Behind the wing's thickest part, the body of a small aircraft needs a smooth roof that also carries an antenna 223 mm tall, whose drag at 20 m/s is about 1 N and whose mass is 24 g; a catapult launches the 9.5 kg aircraft with 800 N; 60 a year. With x aft from the wing's root leading edge and z up from its chord line, the roof is bonded to the wing's curved upper skin, which falls from about z 17 at x 178 to z 1.3 at x 287, and must meet a tail cowl at x 289 that is 150 mm wide with its top at z 15.5 and shoulders of radius 11 mm. The antenna's jack, with a 1/4-36 thread, stands upright on the centre line at x 230 under a seat at z 17.7, over a 12 mm hole in the skin for its tail and cable, and at x 178 the body is 145.6 mm wide.

The underside has to match a curved wing and the rear a rounded cowl, which no folded sheet does. At 60 a year I print it in resin and paint it, without a tool.

It starts at x 178 with its top at z 18.2, just above the skin, and runs almost straight to the cowl. The shoulders would end there in a feather edge, which resin can't hold. Two upright cuts, 65 mm from the middle at the front and opening at 9°, clip those thin corners back to a land of about 0.8 mm.

From x 200 to 285 the inside is hollowed to a 1.5 mm wall; the thin front stays solid. The antenna gets a round pad, 24 mm across and 4 mm thick, with a 6.5 mm hole. Its drag, 1 N at about 110 mm, is only 0.11 N m. The launch asks more: 800 N on 9.5 kg is 84 m/s², so the antenna's 24 g pull with 2 N, or 0.22 N m at the same height. The pad spreads the 0.33 N m into the roof. Half of it ahead and half behind, each on a strip no wider than the pad, 24 x 1.5 mm, makes 18 MPa, under half of the 40 or so that a tough resin bears. A 0.1 mm bond line is left over the wing.

The part in FreeCAD (millimetres):

```python
"""Rear fairing."""

import math
import FreeCAD as App
import Part
from FreeCAD import Vector

SHELL = 1.5
GLUE = 0.1  # bond line
ROOT_CHORD = 287
WING_RUNOUT = 7.4  # a sharp trailing edge would lie this much further aft
WING_CORNERS = [(1, 0), (0.63, 0.063), (0.19, 0.079)]
WING_RADIUS = 1100
POD_X, POD_HALF, POD_CORNER = (-420, 289), (61, 75), 11
CONE_ROWS = [(289.2, 150, -140, 15.5)]  # x, width, bottom, top
FAIRING_X, FAIRING_TOP = (26, 178), 18.2  # where the two fairings run out on the wing
FAIRING_ENDS = [(60.5, 24), (65, -9)]  # half width there, and angle in plan: the shoulders end on a land of about 0.8, as resin takes no feather edge
ANTENNAS = [(230, 17.7), (305, 15.5)]
ANTENNA_PAD = (24, 4)


def pod_half(x):
    return POD_HALF[0] + (POD_HALF[1] - POD_HALF[0]) * (x - POD_X[0]) / (POD_X[1] - POD_X[0])


def wing_room():
    """The top of the centre wing's rear with its bond line, which the fairing is fitted to."""
    sharp, end = ROOT_CHORD + WING_RUNOUT, ROOT_CHORD + GLUE
    tail, corner, front = [Vector(sharp * s, 0, sharp * z) for s, z in WING_CORNERS]
    ways = [(corner - tail).normalize(), (front - corner).normalize()]
    outs = [Vector(w.z, 0, -w.x) for w in ways]
    turn = ways[0].getAngle(ways[1])
    centre = corner - ways[0] * (WING_RADIUS * math.tan(turn / 2)) - outs[0] * WING_RADIUS
    arc = [centre + n * (WING_RADIUS + GLUE) for n in (outs[0], (outs[0] + outs[1]).normalize(), outs[1])]
    start = arc[0] + ways[0] * ((end - arc[0].x) / ways[0].x)
    wire = Part.Wire([
        Part.LineSegment(start, arc[0]).toShape(),
        Part.Arc(*arc).toShape(),
        *Part.makePolygon([arc[2], Vector(arc[2].x, 0, -30), Vector(end, 0, -30), start]).Edges,
    ])
    room = Part.Face(wire).extrude(Vector(0, 200, 0))
    return room.translated(Vector(0, -100, 0))


def fairing_plan(x0, x1):
    """The room above z = 0 between the two upright planes that clip the corners of the fairing's thin end."""
    half, angle = FAIRING_ENDS[1]
    y0, y1 = [half - (x - FAIRING_X[1]) * math.tan(math.radians(angle)) for x in (x0, x1)]
    corners = [Vector(x0, -y0, 0), Vector(x1, -y1, 0), Vector(x1, y1, 0), Vector(x0, y0, 0)]
    return Part.Face(Part.makePolygon(corners + corners[:1])).extrude(Vector(0, 0, 40))


def fairing_section(x, inset=0):
    """The pod's outline at x, from below the wing's top upwards."""
    end = CONE_ROWS[0]
    top = FAIRING_TOP + (end[3] - FAIRING_TOP) * (x - FAIRING_X[1]) / (end[0] - FAIRING_X[1]) - inset
    half, radius, bottom = pod_half(x) - inset, POD_CORNER - inset, -10
    mid = radius * (1 - math.sqrt(0.5))
    a, b = Vector(x, -half, bottom), Vector(x, half, bottom)
    c, d, e = Vector(x, half, top - radius), Vector(x, half - mid, top - mid), Vector(x, half - radius, top)
    f, g, h = Vector(x, radius - half, top), Vector(x, mid - half, top - mid), Vector(x, -half, top - radius)
    return Part.Wire([
        Part.LineSegment(a, b).toShape(),
        Part.LineSegment(b, c).toShape(),
        Part.Arc(c, d, e).toShape(),
        Part.LineSegment(e, f).toShape(),
        Part.Arc(f, g, h).toShape(),
        Part.LineSegment(h, a).toShape(),
    ])


fairing = Part.makeLoft([fairing_section(x) for x in (FAIRING_X[1], POD_X[1] - GLUE)], True, True)
fairing = fairing.common(fairing_plan(FAIRING_X[1] - 10, POD_X[1] + 10))
fairing = fairing.cut(Part.makeLoft([fairing_section(x, SHELL) for x in (FAIRING_X[1] + 22, ROOT_CHORD - 2)], True, True))

x, z = ANTENNAS[0]
fairing = fairing.fuse(Part.makeCylinder(ANTENNA_PAD[0] / 2, ANTENNA_PAD[1], Vector(x, 0, z - ANTENNA_PAD[1]))).removeSplitter()
fairing = fairing.cut(Part.makeCylinder(3.25, 20, Vector(x, 0, z - 10)))
fairing = fairing.cut(wing_room())

result = fairing
Part.show(result)
```
